Under the tail of a hand-swung camera crane hangs an electronics box. It needs a guard that meets the floor before the box does, and that also serves as a handle and as a hold for the parking strap.

Take the tail bars as datum: two aluminium tubes, 32 mm across, on one line across the boom, each running from 145 to 525 mm off the middle. The guard is joined to them for good. Another guard, of 28 mm tube, leaves their upper side at 296 mm. The box hangs to 118 mm below the bars' axis, and the plugs near the bars stand out to 172 mm from the middle.

The bars lie 1,412 mm behind and 88 mm below the tilt pivot, which is 1,295 mm above the floor. With the nose 45° up nothing may touch. Allow for a 300 N push along the boom. Make 30 a year.

One bent tube makes the whole guard: two legs and a cross run, with no joints except at the bars. Aluminium 6061-T6 can be welded to them.

The legs stand 255 mm off the middle. That clears the plugs by 69 mm and leaves 13 mm to the upper hoop's tube for the welds. The cross run lies 252 mm below the bars, well under the box. At 45° its underside is 1,253 mm below the pivot, so 42 mm remain to the floor.

A 300 N push puts 150 N on each leg, 236 mm from the bar's surface: 35 N m. The 28 × 2.5 mm tube has a section modulus of 1,174 mm³, so the stress is 30 MPa, low enough for a welded end. Bends have a 60 mm radius, about twice the tube's diameter. The ends are notched to the 32 mm bars so that the weld has no gap to fill.

CAD program (CadQuery, mm):

```python
"""Lower hoop, drawn upside down: the bars' axis is y, the boom's middle is y = 0, and z counts downward from the bars."""

import cadquery as cq

GUARD_Z = -88
GUARD_WALL = 2.5
GUARD_R = 60
LOWER_HOOP = (28, 255, -340)
TAIL_BAR_D = 32


def bent_tube(half, high, radius, d, wall):
    """A round tube along straights between the corners, bent to one radius."""
    path = (
        cq.Workplane("YZ")
        .moveTo(-half, 0)
        .lineTo(-half, high - radius)
        .tangentArcPoint((radius, radius))
        .lineTo(half - radius, high)
        .tangentArcPoint((radius, -radius))
        .lineTo(half, 0)
    )
    return (
        cq.Workplane("XY", origin=(0, -half, 0))
        .circle(d / 2)
        .circle(d / 2 - wall)
        .sweep(path)
    )


d, half, z = LOWER_HOOP
stands_on = TAIL_BAR_D

# the legs run to the bar's axis, and the bar cuts their ends to its own round
bar = cq.Workplane("XZ").circle(stands_on / 2).extrude(1.5 * half, both=True)

result = bent_tube(half, abs(z - GUARD_Z), GUARD_R, d, GUARD_WALL).cut(bar)
```
